I need a nut that clamps a ball bearing's inner ring against the collar of a lead screw, in a lift that reverses at every stroke.

Measure down from the ring's lower face. The ring is 10 mm inside and 12.8 outside; the shield and the outer ring beside it don't turn and must not be touched. The screw has a thread M10 x 0.75 from 0.9 to 5.2 mm. For the first 1.7 mm the nut turns inside a 17 mm bore in the plate; below that it stands free. A pulley hub begins at 5.4 mm.

The worst overrun pulls the screw up with 750 N, and the ring must stay clamped. The nut must be reachable with a common spanner before the pulley goes on. Greasy air at 45 °C; 200 a year.

Only 5.4 mm is free above the pulley, so the nut is 5 mm high. I turn it from 303 hexagon bar.

A nose of 12.4 mm diameter, 1 mm high, bears on the inner ring alone and keeps the rest of the nut 1 mm away from the outer ring. It is faced in the chucking that taps the thread, so it presses square and doesn't tilt the ring.

The hexagon is 14 mm across flats. Its corners are turned down to 15.6 mm, which leaves 0.7 mm all round in the 17 mm bore. Some 3.3 mm of its height stands below the plate, where the spanner grips.

Tightened to 3 N m, the nut clamps with about 3 / (0.2 x 0.010) = 1,500 N, twice the overrun's pull. Thread lock keeps it there while the screw reverses.

CAD program (OpenSCAD, mm):

```openscad
// Bearing nut, the way up it sits on the screw: z = 0 is its lower end, and the nose meets the ring's lower face at z = 5.

$fn = 96;

EDGE_BREAK = 0.3;
BEARING_BORE = 10;
LOCKNUT_D = 15.6;
LOCKNUT_H = 5;
LOCKNUT_FLATS = 14;
LOCKNUT_NOSE_D = 12.4;
LOCKNUT_NOSE_H = 1;
eps = 0.01;

module chamfered_cylinder(r, h, c) {
    rotate_extrude()
        polygon([[0, 0], [r - c, 0], [r, c], [r, h - c], [r - c, h], [0, h]]);
}

module hexagon(flats) {
    circle(r = flats / 2 / cos(30), $fn = 6);
}

module nut() {
    difference() {
        union() {
            intersection() {
                chamfered_cylinder(LOCKNUT_D / 2, LOCKNUT_H - LOCKNUT_NOSE_H, EDGE_BREAK);
                translate([0, 0, -eps])
                    linear_extrude(LOCKNUT_H + eps)
                        hexagon(LOCKNUT_FLATS);
            }
            cylinder(d = LOCKNUT_NOSE_D, h = LOCKNUT_H);  // bears on the inner ring only
        }
        translate([0, 0, -eps])
            cylinder(d = BEARING_BORE, h = LOCKNUT_H + 2 * eps);
    }
}

nut();
```
